For service, the 6 mm lid of an oil tank is lifted with all its equipment, about 200 kg, on a sling of three legs, two of which hook into M10 eye bolts to DIN 580 with 17 mm of thread, screwed into the lid for the lift. Each of these two places needs a thread of full length, 400 a year in all, for a pull of up to 1 kN that leans less than 15° from upright. One eye's axis is 23 mm from the edge of the tank's opening, through which whatever hangs under the lid must pass; between lifts the hole stays open on a surface where oil is spilled, and none of it may reach the tank.

Six millimetres of lid hold barely a third of the eye bolt's thread. A block welded underneath adds the rest, and leaves the lid's upper face flat.

The thread is cut through the welded lid and on into the block: 6 + 14 = 20 mm, so the 17 mm eye bolt goes in up to its collar. The core hole is 18 mm deep in the block and its point ends at 20.6. With a height of 25 mm, 4.4 mm of steel stay closed below it, and spilled oil stands in the hole instead of running into the tank.

Because the block lies under the lid, the pull presses it against the plate, and the weld hardly works. At 1 kN the M10 thread's 58 mm² see 17 MPa.

The block is 30 mm square, 8 mm clear of the opening's edge. It is sawn from S235 flat bar, which welds to the lid.

The model, in build123d:

```python
"""Eye pad. Welded all round under the lid, and tapped with it for an eye bolt; the hole is blind."""

import math
from collections import namedtuple
from functools import cache
from build123d import *

G18 = (9.73, 0.907)
G14 = (13.16, 1.337)
G38 = (16.66, 1.337)
G12 = (20.96, 1.814)
G34 = (26.44, 1.814)
UNF34, UNF78 = (19.05, 1.588), (22.23, 1.814)  # cartridge cavities, sizes 8 and 10
M5 = (5, 0.8)
M8 = (8, 1.25)
M10 = (10, 1.5)
TAPPED = {  # core drill, length of the thread, length of the core hole
    M5: (4.2, 12, 15), M8: (6.8, 16, 20), M10: (8.5, 20, 23), G18: (8.8, 10, 12), G14: (11.8, 12.5, 15), G38: (15.25, 13, 16), G12: (19, 15, 18), G34: (24.5, 17, 20),
    UNF34: (17.5, 14, 21), UNF78: (20.5, 14.5, 24),
}
DRILL_POINT = 118
EYE_PAD, EYE_PAD_TAPPED = (30, 30, 25), (14, 18)  # the last: length of the thread and of the core hole
HIGH = (Align.CENTER, Align.CENTER, Align.MAX)
CUT = Mode.SUBTRACT
Z = Vector(0, 0, 1)


def outline(points, plane=Plane.XY):
    """A face through points (u, v), or (u, v, corner radius)."""
    with BuildSketch(plane) as face:
        Polygon(*[p[:2] for p in points], align=None)
        for u, v, *radius in points:
            if radius:
                fillet(face.vertices().sort_by_distance((u, v, 0))[0], radius[0])
    return face.sketch


def turn_z(points, mode=Mode.ADD):
    """Revolves a profile of (radius, z) about z."""
    revolve(outline(points, Plane.XZ), Axis.Z, mode=mode)


Drilling = namedtuple("Drilling", "mouth way cuts thread")


def point_length(d, angle):
    return d / 2 / math.tan(math.radians(angle / 2))


@cache
def hole_room(cuts, angle):
    """What the cuts of one hole take away, along z. Drilled holes end in the drill's point."""
    with BuildPart() as room:
        for kind, d, depth in cuts:
            turn_z([(0, 0), (d / 2, 0), (d / 2, depth), (0, depth + point_length(d, angle) * (kind == "drill"))])
    return room.part


def drill_all(drillings, angle):
    add([facing(hole.mouth, hole.way) * hole_room(hole.cuts, angle) for hole in drillings], mode=CUT)


def facing(origin, z_dir, x_dir=None):
    """The place of a piece whose z points along z_dir."""
    return Plane(Vector(origin), x_dir=x_dir, z_dir=z_dir).location


EYE_PAD_DRILLING = Drilling(Vector(0, 0, 0), -Z, (("drill", TAPPED[M10][0], EYE_PAD_TAPPED[1]), ("tap", M10[0], EYE_PAD_TAPPED[0])), M10)

with BuildPart() as pad:
    Box(*EYE_PAD, align=HIGH)
    drill_all([EYE_PAD_DRILLING], DRILL_POINT)

result = pad.part
```
